The joystick pendant of a field robot needs a parking place beside the dashboard, where its 25 mm magnet can hold it and its coiled cord, 22 mm across, can be wound up. The pendant is 42 mm wide, with the magnet in the middle of its back. The rest shares two of the dashboard's M4 screws, 28 mm apart one above the other, behind a printed visor whose edge lies 33 mm outward from the screws; the magnet must sit wholly beyond that edge and pulls with up to 70 N. Rain and gloved hands are to be expected, and the yearly need is two.

A magnet needs iron to hold, so the rest is mild steel, painted pale against rust. It is one flat laser-cut plate with no bends, held under two screws that are there anyway.

Pushing the pendant on bends the plate at those screws, as the visor backs it only against a pull. With the magnet 54 mm out, a push of 70 N gives 3.8 N m. Across the screw holes 39 mm of width is left, and at 1.9 mm thickness the stress is about 160 N/mm², under the yield of 235. A 1.5 mm plate would reach about 260 and stay bent.

The plate reaches 113 mm outward from the screws, which leaves a flat patch for the magnet clear of the visor. Beyond that patch two pairs of horns spread out, one above and one below, with a rounded notch between each pair, and the cord is wound round them. Their tips have 3 mm radii so that they don't catch gloves. The cord bends over the edges of the sheet, which the laser leaves sharp, so these are rounded by 0.5 mm all round before painting.

The reach is set by the pendant and the wound cord, which hang side by side. Seated in the notches, the cord crosses the plate's face from about 80 to 102 mm out from the screws, which leaves 47 mm beside the visor for a pendant 42 mm wide. A plate 25 mm shorter would leave 22 mm, and couldn't hold both together. In the 5 mm to spare the magnet can sit up to 59 mm out, where the same push gives about 176 N/mm² at the screws, still under the yield. With the notches empty there is room for the magnet up to 85 mm out, where that push would give about 250 N/mm² and could leave the plate bent. So the cord is wound on first, and keeps the pendant near the visor.

The part in CadQuery (millimetres):

```python
"""Pendant rest. A steel plate beside the dashboard for the pendant's magnet, with horns to wind its cord on.

x runs outward and y up, from an origin 55 mm inward of the upper screw; the face at z = THIN lies against the visor's back."""

import cadquery as cq

THIN = 1.9
CLEAR = {3: 3.4, 4: 4.5, 5: 5.5, 6: 6.6, 8: 9, 10: 11}
DASH_SCREWS = [(i * 55, y) for i in (-1, 1) for y in (0, -28)]

# (x, y) corners; the third number rounds that corner
points = [(45, -38, 4), (120, -38, 3), (125, -52, 3), (137, -52, 3), (145, -42, 8), (159, -54, 3), (169, -46, 3), (147, -14, 24), (169, 18, 3), (159, 26, 3), (145, 14, 8), (137, 24, 3), (125, 24, 3), (120, 10, 3), (45, 10, 4)]  # the notches keep the wound cord clear of the pendant

rest = cq.Workplane("XY").polyline([(x, y) for x, y, r in points]).close().extrude(THIN)
for x, y, r in points:
    rest = rest.edges("|Z").edges(cq.selectors.NearestToPointSelector((x, y, THIN / 2))).fillet(r)

rest = (
    rest.faces(">Z")
    .workplane(origin=(0, 0, THIN))
    .pushPoints(DASH_SCREWS[2:])
    .hole(CLEAR[4])
)

result = rest
```
